In a robot vacuum, air leaves the dust bin's well through an upright wall and enters a fan that hangs on rubber mounts. The joint between the two must be tight.

- The openings in wall and fan face each other and are 70 mm wide and 14 mm high.
- The gap between the faces is about 1.7 mm.
- The fan's face offers a border of 3 mm at each end and 2 to 2.5 mm above and below.
- Suction reaches 8 kPa.
- The fan's vibration should not pass to the wall.
- The well is lowered past the fan's face at assembly; a ramp on its lower edge presses the seal back.
- The air is filtered and dry, and warm from use.
- 300,000 robots a year need one each.

A soft foam frame seals without pushing the fan off its mounts, and passes little vibration. It is flat, so it is die cut from sheet and glued to the fan's face.

The opening is 70 x 14 mm, the same as the air's way, so nothing narrows the flow. The frame is 3 mm wide all round, or 76 x 20 mm outside. That covers the whole border and hangs over slightly above and below.

At 2.4 mm thick it is squeezed to about 1.7 mm, by some 30 percent. The suction acts on 980 mm² of opening, so it draws the faces together with about 0.008 x 980 = 8 N, which helps the seal. The outer corners are rounded by 3 mm, so that they don't lift as the wall slides past.

The part in CadQuery (millimetres):

```python
"""Fan gasket."""

import cadquery as cq

OUTLET_Y, OUTLET_Z = (-40, 30), (63.5, 77.5)


def oblong(length, width, thickness, r):
    return cq.Workplane("XY").rect(length, width).extrude(thickness).edges("|Z").fillet(r)


FAN_GASKET = (OUTLET_Y[1] - OUTLET_Y[0], OUTLET_Z[1] - OUTLET_Z[0], 3, 2.4)


def gasket(length, height, width, thickness):
    foam = oblong(length + 2 * width, height + 2 * width, thickness, 3)
    return foam.cut(oblong(length, height, thickness, 2))


result = gasket(*FAN_GASKET)
```
